A cabinet frame has no bracing in its sides, so this piece must make a stiff corner between a horizontal beam and an upright. Four a cabinet, 12,000 a year.

Datum: x outward from the beam's web, y along the beam from its middle, z up from the cabinet's outer face.

- Beam: a channel open outward, 1.2 mm sheet. Web face at x = 1.2; clear inside from z = 2.4 to 36.8; end at y = 269.5. Its flanges reach x = 44 below and 42 above from y = 232.5 on.
- Upright: stands on z = 38. Clear inside from y = 233.7 to 285.3; its outer wall is at x = 46.8, and its lips stand between x = 24 and 29.2.
- Moment through the corner: 57 Nm about the x axis.
- It must enter both by hand before the frame is joined for good, in a jig with little time per frame.

The moment acts in the y-z plane, so a flat plate in that plane is the stiffest link. The bracket is a U whose outer wall closes the channel into a box. Its two wings reach the beam's web; the one at the beam's end stops at z = 15, below the gusset. Its outer wall runs on as a gusset and becomes a tongue 50 mm up inside the upright.

The tongue is 51 mm wide and nearly fills the upright, so its edges can be welded to the front and rear walls. The neck below is 48.4 mm wide. In 1.9 mm sheet that gives 57,000 / (1.9 × 48.4² / 6) ≈ 77 MPa, against a yield of at least 140 MPa for DC01.

It has 0.6 mm of play under the beam's flange and in the upright, so it slides in and still locates the joint. The tongue's tip is tapered over 5 mm to lead in. Blanked in a die, bent on the brake, welded, and coated with the frame.

The model, in CadQuery:

```python
"""Right corner bracket, in the brief's datum, at the beam's +y end: the outer wall closes the channel, two wings reach its web, a gusset leads on to the tongue in the upright."""

import cadquery as cq

T = 1.21
CORNER_T = 1.9
RELIEF = 2
SLIP = 0.6  # play of the corner brackets in beams and uprights, before they are welded
FRAME_D = 573
SKIRT = 38
END = FRAME_D / 2
POST_D = 54
BEAM_L = 539
CORNER_X, CORNER_Y, CORNER_H = 44, (END - POST_D, BEAM_L / 2), 50  # brackets box in the beams' ends
GUSSET_Z, CORNER_LEAD = 15, 5

(near, far), foot, top = CORNER_Y, 2 * T, SKIRT - T - SLIP
left, right, tip = near + T, END - T - SLIP, SKIRT + CORNER_H
root_near, root_far = near + 2 * CORNER_T, far - 2 * CORNER_T

inside = (
    cq.Workplane("XY", origin=(T, near + CORNER_T, foot))
    .box(CORNER_X - CORNER_T - T, far - near - 2 * CORNER_T, top - foot, centered=False)
    .edges("|Z and >X")
    .fillet(CORNER_T)
)
corner = (
    cq.Workplane("XY", origin=(T, near, foot))
    .box(CORNER_X - T, far - near, top - foot, centered=False)
    .edges("|Z and >X")
    .fillet(2 * CORNER_T)
    .cut(inside)
    .edges("|Y and <X")
    .chamfer(T)
)
corner = corner.cut(
    cq.Workplane("XY", origin=(0, root_far, GUSSET_Z))
    .box(CORNER_X, far - root_far, SKIRT - GUSSET_Z, centered=False)
)

gusset = (
    cq.Workplane("YZ", origin=(CORNER_X, 0, 0))
    .polyline([
        (root_near, GUSSET_Z + RELIEF), (far, GUSSET_Z + RELIEF), (right, SKIRT - RELIEF), (right, tip - CORNER_LEAD),
        (right - RELIEF, tip), (left + RELIEF, tip), (left, tip - CORNER_LEAD), (left, SKIRT + RELIEF), (root_near, SKIRT + RELIEF),
    ])
    .close()
    .extrude(-CORNER_T)
)

result = corner.union(gusset)
```
